Turning the wavelength knob of a spectrophotometer has to turn a cam below it without slack, and this shaft joins the two. Heights count from the top face of its bearing, a 6.00 mm bore 15 mm long: the cam's hub has an M4 set screw at +10.5 mm, the knob's hub one at +31.5 mm, and below the bearing a washer stack 2.2 mm thick must be held up against it with 40 N by a standard clip for a 5 mm groove. The shaft has room from -23 to +41 mm, and play in the bearing may not exceed about 0.03 mm. A careless hand twists it with 0.5 N·m against the cam's stop; the yearly number is 3,000.

Play in the bearing shows up as wavelength error, so the diameter comes first: 5.98 mm, ground centreless after turning, for 0.02 mm of play in the 6.00 mm bore. Stainless 303 turns easily and needs no plating, which would change that size.

The shaft is 57 mm long, from -20 to +37 mm. Near its foot a 0.75 mm groove takes the clip that holds the washers.

Each set screw bears on a short milled flat, 2.4 mm from the axis. The flats are 4.1 mm long, but the chamfered point of an M4 set screw is only about 3.7 mm across where it enters the flat, so their ends hold the height of cam and knob only to about 0.2 mm either way. The washers give their 40 N at 0.9 mm of squeeze, so a shift of 0.2 mm changes it by about 9 N: the shaft must be held with its top at +37 mm, and the cam down on the bearing, while the cam's set screw is tightened.

Across a flat 5.39 mm of steel remains. Taken as a round of that size, 0.5 N·m gives 16 MPa.

The part in CadQuery (millimetres):

```python
"""Knob shaft, its foot at z = 0 and the bearing's top face at z = 20.

WEB_Z, SHAFT_Z, SHAFT_TOP, CLIP_Z, CAM_Z and FLATS_Z count from a level 103 mm below that face, SET_Z from a hub's lower face.
"""

import cadquery as cq

WEB_Z = 138
SHAFT_D, SHAFT_PLAY, SHAFT_FLAT = 6, 0.02, 2.4
SHAFT_Z, SHAFT_TOP, FLAT_L, CLIP_Z = 83, 140, 4.1, 85.1
CAM_Z = 103
CAM_T = 3
HUB_T = 11
SET_Z = 7.5
FLATS_Z = (CAM_Z + CAM_T + SET_Z, WEB_Z - HUB_T + SET_Z)
BREAK = 0.3  # chamfer on turned ends
JOURNAL = (SHAFT_D - SHAFT_PLAY) / 2
SHAFT_L, GROOVE_D, GROOVE_W = SHAFT_TOP - SHAFT_Z, 5, 0.75

shaft = cq.Workplane("XY").circle(JOURNAL).extrude(SHAFT_L).edges("%CIRCLE").chamfer(BREAK)

# for a DIN 6799 clip
groove = (
    cq.Workplane("XY", origin=(0, 0, CLIP_Z - SHAFT_Z))
    .circle(SHAFT_D)
    .circle(GROOVE_D / 2)
    .extrude(GROOVE_W)
)

# short flats take the set screws of cam and knob; their flanks only limit how far the hubs can shift along the shaft
flats = (
    cq.Workplane("XY")
    .pushPoints([(SHAFT_FLAT + SHAFT_D / 2, 0, z - SHAFT_Z) for z in FLATS_Z])
    .box(SHAFT_D, SHAFT_D, FLAT_L)
)

result = shaft.cut(groove).cut(flats)
```
